One half of a toy-car gearbox's shell, on the side away from the wheel, closes the gear room and holds the inner ends of two 2 mm steel pins; the format makes its gear end 22.5 mm high and 9.5 mm deep from the seam. From the axle at the seam, with x toward the motor: a turning pin at x = 0 ends 6.8 deep and a fixed pin at 11.25 ends 7.4 deep, carrying gears whose backs lie 1.2 and 4.4 deep, the second 8.3 in radius; the other half has 1.47 mm holes at (-8.5, ±8.5), 1.6 mm ones at (24.2, ±9.2) and screw pilots at (22.9, ±5), for 2 mm screws with heads 3.8 wide and 1.66 high; M3 screws pass at (20.6, ±8.75) and clamp this half's back flat against a block that spans x = 13.6 to 27.6; a motor 20 mm across and 15 over its flats begins at 26.2, with a 6.15 mm nose, 1.6 long, in front of it, and its strap's windows catch at 31.9. A thumb on the wheel drives the turning pin's end inward with 120 N; 40,000 a year, greased.

The 120 N thrust shapes this half. It is moulded in ABS with walls of 1.3 mm, drafted 0.6°, and of 1 mm round the motor. The turning pin runs in a 4.8 mm boss with a 2.1 mm bore, 6.85 deep, so its end meets a floor 2.65 mm thick. Under the pin's 1.6 mm end flat the pressure is 60 MPa, which needs a trial. Three ribs, 0.8 mm thick and 5.8 high, carry the push to the walls. A lower rib, 3.2 high, ties the two bosses and passes 0.6 mm under the larger gear.

The fixed pin's seat is 2.04 mm wide, for a close fit, and 7.8 deep, which leaves 0.4 mm beyond its end.

Four 1.5 mm pegs locate the other half. The two screw heads are sunk 1.8 mm; where they overlap the gear room, a pad keeps 1.1 mm beneath them. In the neck, two ribs touch the motor's flat and take up its play, and a hooked lug, which reaches 10.6 mm from the seam and stands 3.5 mm clear of the block, catches the strap. A tab with a 2.6 mm hole stands at the far end.

The part in CadQuery (millimetres):

```python
"""Inner case. Its depth runs along +z from the seam; the heights of gears and pins, such as CROWN_Z, count toward the wheel and so are negative."""

from math import radians, tan
import cadquery as cq

DRAFT, CORE_DRAFT = 1, 0.6
PIN_PLAY = 0.1
MERGE = 0.5  # how far a feature reaches into the wall that it stands on
MODULE = 0.5
LAST_ANGLE = 25  # pressure angle of the two gears below
LAST_PINION = dict(teeth=9, shift=0.3, addendum=0.85, dedendum=1.4, angle=LAST_ANGLE)  # on the fixed pin; it meshes with OUTPUT, which sets the pins' distance LAY_X
OUTPUT = dict(teeth=36, shift=-0.3, addendum=1.1, angle=LAST_ANGLE)  # on the turning pin
CROWN_Z = -4.4
IDLER_Z = -1.2
END_PLAY = 0.15
CROWN_PLAY = 0.05  # the tooth force seats the crown gear on its boss, which sets the depth of the mesh
LAY_X = MODULE * (LAST_PINION["teeth"] + OUTPUT["teeth"]) / 2
PIN_D = 2
LAY_PIN_Z, AXLE_PIN_Z = -7.4, -6.8  # neither pin carries torque; the axle pin's end takes the wheel's inward thrust to the floor of its seat
AXLE_PIN_PLAY = 0.05  # under the longest axle pin, whose length sets the output shaft's end play
LEAD_IN, ROOT_R = 0.3, 0.3
CASE_H, CASE_W, CASE_END, CASE_CORNER_R, CASE_EDGE_R = 22.5, 19, 25.8, 5, 0.6  # TT motor envelope
CASE_WALL = 1.3
ROOM_Z = CASE_W / 2 - CASE_WALL
ROOM_CORNER, ROOM_END, ROOM_R, ROOM_FLOOR_R = 4.4, 24.6, 0.8, 0.4
ROOM_THROAT = ((18, 7.6), (21.3, 3.2))  # the room narrows between the screw bosses
NECK_END, NECK_R, NECK_W, MOTOR_PLAY = 37.3, 11.1, 17.2, 0.1
CRADLE_RIB_Y, CRADLE_RIB_W, CRADLE_RAMP = 5, 1, 1.5  # two ribs in each half hold the motor's flats without play
MOUNT_X = 20.6
MOUNT_PITCH = 17.5
CASE_MOUNT_D = 3.1
CASE_SCREWS = [(22.9, side * 5) for side in (-1, 1)]
CASE_CLEAR_D = 2.2
CASE_SINK_D = 4.1
CASE_SINK_H = 1.8
SINK_PAD_X, SINK_PAD_W, SINK_PAD_H = 19.8, 13, 1.6  # floor under the sunk screw heads
TIGHT_PEGS, LOOSE_PEGS = [[(x, side * y) for side in (-1, 1)] for x, y in ((-8.5, 8.5), (24.2, 9.2))]
PEG_D = 1.5
PEG_L = 3
FLOOR_GAP = 0.4
BOSS_D, PIN_SEAT_PLAY = 4.8, 0.04
AXLE_FLOOR, LAY_FLOOR = AXLE_PIN_PLAY - AXLE_PIN_Z, FLOOR_GAP - LAY_PIN_Z  # depths of the pins' seats in the inner half, from the seam
CASE_RIB_T, CASE_RIB_H, CASE_TIE_H = 0.8, 5.8, 3.2  # ribs that take the push of fitting a wheel; the tie passes under the crown gear
TAB_L, TAB_W, TAB_T, TAB_R, TAB_HOLE_D = 5, 5, 2.5, 1, 2.6
LUG_X, LUG_L, LUG_W, LUG_H, LUG_RAMP, HOOK_L, HOOK_T = 31.9, 2.7, 5, 2, 1.2, 0.8, 1
HOOK_WINDOW_X, HOOK_WINDOW_L, HOOK_WINDOW_W, SHUT_OFF = LUG_X - 0.55, 1.4, 5.8, 4  # the window through which the hook is moulded
MOTOR_X = 26.2
MOTOR_D = 20
MOTOR_FLATS = 15
NOSE_D = 6.15


def both_sides(points):
    """An outline from its upper half, given from left to right."""
    return [*[(x, -y) for x, y in points], *points[::-1]]


def core_pins(points, tip_d, length):
    """Drafted holes that narrow along +z."""
    return (
        cq.Workplane("XY")
        .pushPoints(points)
        .circle(tip_d / 2 + length * tan(radians(CORE_DRAFT)))
        .extrude(length, taper=CORE_DRAFT)
    )


def mouth(diameter):
    """The lead-in of a hole that runs along +z."""
    return cq.Solid.makeCone(diameter / 2 + LEAD_IN, diameter / 2 - LEAD_IN, 2 * LEAD_IN)


def gear_room():
    inside = CASE_H / 2 - CASE_WALL
    (throat_x, _), (_, throat_y) = ROOM_THROAT
    outline = both_sides([(-inside, ROOM_CORNER), (-ROOM_CORNER, inside), (throat_x, inside), *ROOM_THROAT, (ROOM_END, throat_y)])
    plan = cq.Sketch().polygon([*outline, outline[0]]).vertices("not >X").fillet(ROOM_R)
    return (
        cq.Workplane("XY")
        .placeSketch(plan)
        .extrude(ROOM_Z, taper=CORE_DRAFT)
        .faces(">Z")
        .edges()
        .fillet(ROOM_FLOOR_R)
    )


def neck_solid(diameter, flats, start, end, end_draft=CORE_DRAFT):
    """Half a flatted cylinder along x, whose ends lean in from the parting."""
    height = flats / 2
    side = (
        cq.Workplane("XZ")
        .polyline([(start, 0), (end, 0), (end - height * tan(radians(end_draft)), height), (start + height * tan(radians(CORE_DRAFT)), height)])
        .close()
        .extrude(diameter, both=True)
    )
    return cq.Workplane("YZ", origin=(start, 0, 0)).circle(diameter / 2).extrude(end - start).intersect(side)


def motor_room():
    """The motor's cradle, and the seat of its nose in the bulkhead."""
    cradle = neck_solid(MOTOR_D + 2 * MOTOR_PLAY, MOTOR_FLATS + 2 * MOTOR_PLAY, MOTOR_X, NECK_END + 2 * MERGE, SHUT_OFF)
    return cradle.union(neck_solid(NOSE_D + MOTOR_PLAY, MOTOR_FLATS, ROOM_END - MERGE, MOTOR_X + MERGE))


def hook_window():
    """The room through the neck's wall and under the hook."""
    floor, top = MOTOR_FLATS / 2, NECK_W / 2 + LUG_H - HOOK_T
    return (
        cq.Workplane("XY", origin=(HOOK_WINDOW_X, 0, floor))
        .rect(HOOK_WINDOW_L, HOOK_WINDOW_W)
        .extrude(top - floor, taper=SHUT_OFF)
    )


def case_shell():
    """What both halves share. The parting lies at z = 0."""
    neck_top, lug_top = NECK_W / 2, NECK_W / 2 + LUG_H
    floor, rib_start, rib_end = MOTOR_FLATS / 2 + MOTOR_PLAY, MOTOR_X + MERGE, NECK_END - MERGE
    plan = cq.Sketch().rect(CASE_END + CASE_H / 2, CASE_H).vertices("<X").fillet(CASE_CORNER_R)
    lug = (
        cq.Workplane("XZ")
        .polyline([(LUG_X, neck_top), (LUG_X + LUG_L, neck_top), (LUG_X + LUG_L - LUG_RAMP, lug_top), (LUG_X - HOOK_L, lug_top),
                   (LUG_X - HOOK_L, lug_top - HOOK_T), (LUG_X - 0.1, lug_top - HOOK_T)])
        .close()
        .extrude(LUG_W / 2, both=True)
    )
    shell = (
        cq.Workplane("XY", origin=((CASE_END - CASE_H / 2) / 2, 0, 0))
        .placeSketch(plan)
        .extrude(CASE_W / 2, taper=CORE_DRAFT)
        .faces(">Z")
        .edges()
        .fillet(CASE_EDGE_R)
        .union(neck_solid(2 * NECK_R, NECK_W, ROOM_END, NECK_END))
        .union(lug)
        .cut(hook_window())
        .cut(gear_room())
        .cut(motor_room())
    )
    for y in (-CRADLE_RIB_Y, CRADLE_RIB_Y):
        rib = (
            cq.Workplane("XZ", origin=(0, y, 0))
            .polyline([(rib_start, floor), (rib_start + CRADLE_RAMP, MOTOR_FLATS / 2), (rib_end - CRADLE_RAMP, MOTOR_FLATS / 2), (rib_end, floor)])
            .close()
            .extrude(CRADLE_RIB_W / 2, both=True)
        )
        shell = shell.union(rib)
    mounts = [(MOUNT_X, side * MOUNT_PITCH / 2) for side in (-1, 1)]
    return shell.cut(core_pins(mounts, CASE_MOUNT_D, CASE_W / 2))


bosses = ((0, END_PLAY - IDLER_Z, AXLE_FLOOR, PIN_PLAY), (LAY_X, CROWN_PLAY - CROWN_Z, LAY_FLOOR, PIN_SEAT_PLAY))
reach = CASE_H / 2 - CASE_WALL + MERGE

sink_pad = cq.Workplane("XY", origin=(SINK_PAD_X, 0, ROOM_Z - SINK_PAD_H)).box(
    ROOM_END - SINK_PAD_X + MERGE, SINK_PAD_W, SINK_PAD_H + MERGE, centered=(False, True, False)
)
case = case_shell().union(sink_pad)

for x, face, *_ in bosses:
    boss = cq.Workplane("XY", origin=(x, 0, face)).circle(BOSS_D / 2).extrude(ROOM_Z - face, taper=-DRAFT)
    case = case.union(boss).edges(cq.selectors.NearestToPointSelector((x, 0, ROOM_Z))).fillet(ROOT_R)

for turn, length, height in ((0, LAY_X, CASE_TIE_H), (90, reach, CASE_RIB_H), (180, reach, CASE_RIB_H), (270, reach, CASE_RIB_H)):
    rib = (
        cq.Workplane("XY", origin=(length / 2, 0, ROOM_Z - height))
        .rect(length, CASE_RIB_T)
        .extrude(height + MERGE, taper=-CORE_DRAFT)
        .rotate((0, 0, 0), (0, 0, 1), turn)
    )
    case = case.union(rib)

for x, face, floor, play in bosses:
    seat = cq.Workplane("XY", origin=(x, 0, face)).circle((PIN_D + play) / 2).extrude(floor - face)
    case = case.cut(seat).cut(cq.Workplane(obj=mouth(PIN_D + play).moved(cq.Location((x, 0, face)))))

tab = (
    cq.Workplane("XY", origin=(-CASE_H / 2 - TAB_L, 0, 0))
    .box(TAB_L + MERGE, TAB_W, TAB_T, centered=(False, True, False))
    .edges("|Z and <X")
    .fillet(TAB_R)
    .faces(">Z")
    .workplane(origin=(-CASE_H / 2 - TAB_L / 2, 0, 0))
    .hole(TAB_HOLE_D)
)
sinks = (
    cq.Workplane("XY", origin=(0, 0, CASE_W / 2))
    .pushPoints(CASE_SCREWS)
    .circle(CASE_SINK_D / 2)
    .extrude(-CASE_SINK_H)
)
pegs = cq.Workplane("XY").pushPoints([*TIGHT_PEGS, *LOOSE_PEGS]).circle(PEG_D / 2).extrude(-PEG_L)

result = (
    case.union(tab)
    .cut(core_pins(CASE_SCREWS, CASE_CLEAR_D, CASE_W / 2 - CASE_SINK_H))
    .cut(sinks)
    .union(pegs)
    .faces("<Z")
    .edges()
    .chamfer(LEAD_IN)
)
```
